In a ball robot, 40 mm balls rise in a touching queue, and a pivoting gate sends each into one of two branches, 30° left or right. The gate is split on its middle plane into two identical pieces; this is one. 3,000 a year.

Datum: the pivot axis on that plane.

- The ABS channel's side lies 21.5 mm from the plane, with a recess to 24.3 of 44 mm radius round the axis, then a 12.15 mm bearing hole to 31.
- Below, the channel's walls stand 21.5 aside. In each half one ends 2 mm under the axis, the other 11.
- The branches start at 44 mm radius.
- Drive: 6 mm shaft, flat 2.5 from its axis, end 23.7 from the plane; 0.8 N m at most.
- The ball in the gate swings along. The feeder rests meanwhile, with that ball's middle 24 to 32 mm from the axis.
- The shut branch's balls must be held.

Acetal slides on the ABS channel without grease, so the gate needs no separate bearings. Each half is a 2.5 mm web in the channel's recess, with two walls reaching to the middle plane. Everything draws out of a simple mould.

The way is 43 mm wide at its mouth and 47 at its foot, so a ball enters even with the gate swung. One wall starts 2.3 mm above the axis, opposite the low channel wall, and the other 12 mm above, over the high one. Swung 30°, their corners clear the channel by at least 0.8 mm. Since the halves face each other, long walls overlap short ones, and no ball drops between gate and channel.

From the mouth, wings at 43 mm radius run to 72° each side. The shut branch's middle then lies at 60°, so its lowest ball rests on a wing.

A 12 mm trunnion carries the half and has a D-shaped seat for the shaft. The seat's flat lies 1.5 mm from the axis, is 5.2 mm wide and holds 7.3 mm of the shaft, so 0.8 N m presses its edge with about 49 MPa, and acetal yields at about 65. At 2.5 mm from the axis the flat would be only 3.3 mm wide, and its edge would see about 120 MPa. The shaft's designer is therefore asked for a deeper flat over the last 7.5 mm: 1.5 mm from the axis at the shaft's end, and sloping with the seat's half-degree draft, so that it bears over its whole length. The rest of the shaft keeps its flat at 2.5 mm. With its flat at 2.5 mm to the end, as in the brief, the shaft doesn't enter this seat, so the deeper flat must be agreed before the gate is made. Two screws join the halves, with a 6 mm pilot at each.

CAD program (CadQuery, mm):

```python
"""Gate. Half of the drum; two make one, each screwed to the other."""

import math
import cadquery as cq

WALL, RIB_DRAFT = 2.5, 0.5  # mouldings
PASSAGE = 43
CLEAR = {2.2: 2.5, 2.9: 3.2, 3: 3.4, 4: 4.5, 3.5: 4, 5: 5.5, 6: 6.6}  # clearance holes
PILOT = {2.2: 1.7, 2.9: 2.3, 3.5: 2.8}  # for thread-forming screws
SHAFT_D = 6
GATE_R = 43
GATE_WING = 72
GATE_LONG = (23.5, 2.3)
GATE_SHORT = 12
TRUNNION = (12, 31)
GATE_SCREW = (29, 22)


def polar(r, degrees, centre=(0, 0)):
    return centre[0] + r * math.cos(math.radians(degrees)), centre[1] + r * math.sin(math.radians(degrees))


def lean(height, degrees=RIB_DRAFT):
    """How far a drafted wall moves over its height."""
    return abs(height) * math.tan(math.radians(degrees))


def disc(d, place, z0, z1):
    """A straight cylinder from z0 to z1."""
    return cq.Workplane("XY", origin=(*place, z0)).circle(d / 2).extrude(z1 - z0)


def cone(d, place, z0, z1):
    """A drafted round: d at z0, and narrower at z1."""
    return cq.Workplane(
        obj=cq.Solid.makeCone(
            d / 2, d / 2 - lean(z1 - z0), abs(z1 - z0), cq.Vector(*place, z0), cq.Vector(0, 0, z1 - z0)
        )
    )


def cored(d, place, mouth, end):
    """A moulded hole: d at its end, and wider at its mouth by the draft."""
    return cone(d + 2 * lean(end - mouth), place, mouth, end)


FORK_BACK = PASSAGE / 2 + WALL


def flip(points):
    return [(-x, y) for x, y in points]


GATE_SHAFT, GATE_FLAT, GATE_SEAT = (23.7, 40), 1.5, 3.5  # the shaft's rear and front end; how far from the axis its flat lies at the rear end; the seat of a gate screw's head


def gate_wall(start):
    """The corners of a wall of the gate's way from 'start' along it, and of the wing that runs on from its mouth."""
    half, inside, (aside, along) = PASSAGE / 2, GATE_R - WALL, GATE_LONG
    mouth, tip = math.sqrt(GATE_R ** 2 - half ** 2), 90 - GATE_WING
    x = aside + (half - aside) * (start - along) / (mouth - along)
    root = math.degrees(math.acos((half + WALL + 0.2) / inside))
    return [(x, start), (half, mouth), polar(GATE_R, tip), polar(inside, tip), polar(inside, root),
            (x + WALL, start + 3), (x + 0.8, start)]


def beyond(a, b):
    """A point on the line from a to b, half its length past b."""
    return b[0] + (b[0] - a[0]) / 2, b[1] + (b[1] - a[1]) / 2


def drafted_wall(corners):
    """The wall and its wing, narrowing from the plate down to z = 0."""
    half, tip = PASSAGE / 2, 90 - GATE_WING
    start, mouth, _, _, root, heel, toe = corners
    plane = cq.Workplane("XY", origin=(0, 0, half))
    straight = (
        plane.polyline([start, toe, heel, beyond(heel, root), beyond(start, mouth)])
        .close()
        .extrude(-half, taper=RIB_DRAFT)
    )
    # the wing's near end lies within the straight wall
    wing = (
        plane.polyline([polar(30, tip), polar(60, tip), (23, 60), (23, 30)])
        .close()
        .extrude(-half, taper=RIB_DRAFT)
        .cut(cored(2 * (GATE_R - WALL), (0, 0), 0, half))
    )
    return straight.union(wing).intersect(cone(2 * GATE_R, (0, 0), half, 0))


half, back, (d, end), (x, y) = PASSAGE / 2, FORK_BACK, TRUNNION, GATE_SCREW
short, long = gate_wall(GATE_SHORT), flip(gate_wall(GATE_LONG[1]))
flare = lean(end - GATE_SHAFT[0])

plate = (
    cq.Workplane("XY", origin=(0, 0, half))
    .moveTo(*short[2])
    .threePointArc((0, GATE_R), long[2])
    .lineTo(*long[3])
    .lineTo(*long[5])
    .lineTo(*long[6])
    .lineTo(*long[0])
    .lineTo(*polar(8, 245))
    .threePointArc(polar(8, 285), polar(8, 330))
    .lineTo(17, GATE_SHORT)
    .lineTo(*short[6])
    .lineTo(*short[3])
    .close()
    .extrude(back - half)
)

# the shaft's flat has the same slope
flat = GATE_FLAT + flare
shaft_hole = (
    cq.Workplane("XY", origin=(0, 0, end))
    .polyline([(-5, -5), (5, -5), (5, flat), (-5, flat)])
    .close()
    .extrude(GATE_SHAFT[0] - 0.2 - end, taper=RIB_DRAFT)
    .intersect(cone(SHAFT_D + 2 * flare, (0, 0), end, GATE_SHAFT[0] - 0.2))
)

result = (
    plate
    .union(drafted_wall(gate_wall(GATE_SHORT)))
    .union(drafted_wall(gate_wall(GATE_LONG[1])).mirror("YZ"))
    .union(cone(9.4, (x, y), half, 0))
    .union(cone(9.4, (-x, y), half, 0))
    .union(disc(6, (-x, y), 0, -1.2))  # pilot
    .union(cone(d, (0, 0), back, end))
    .cut(shaft_hole)
    .cut(disc(6.1, (x, y), 0, 1.3))
    .cut(disc(CLEAR[2.9], (x, y), 0, GATE_SEAT))
    .cut(cored(6, (x, y), back, GATE_SEAT))
    .cut(cored(PILOT[2.9] - 0.1, (-x, y), -1.2, 7))
    .cut(cored(6, (-x, y), back, 9))
)
```
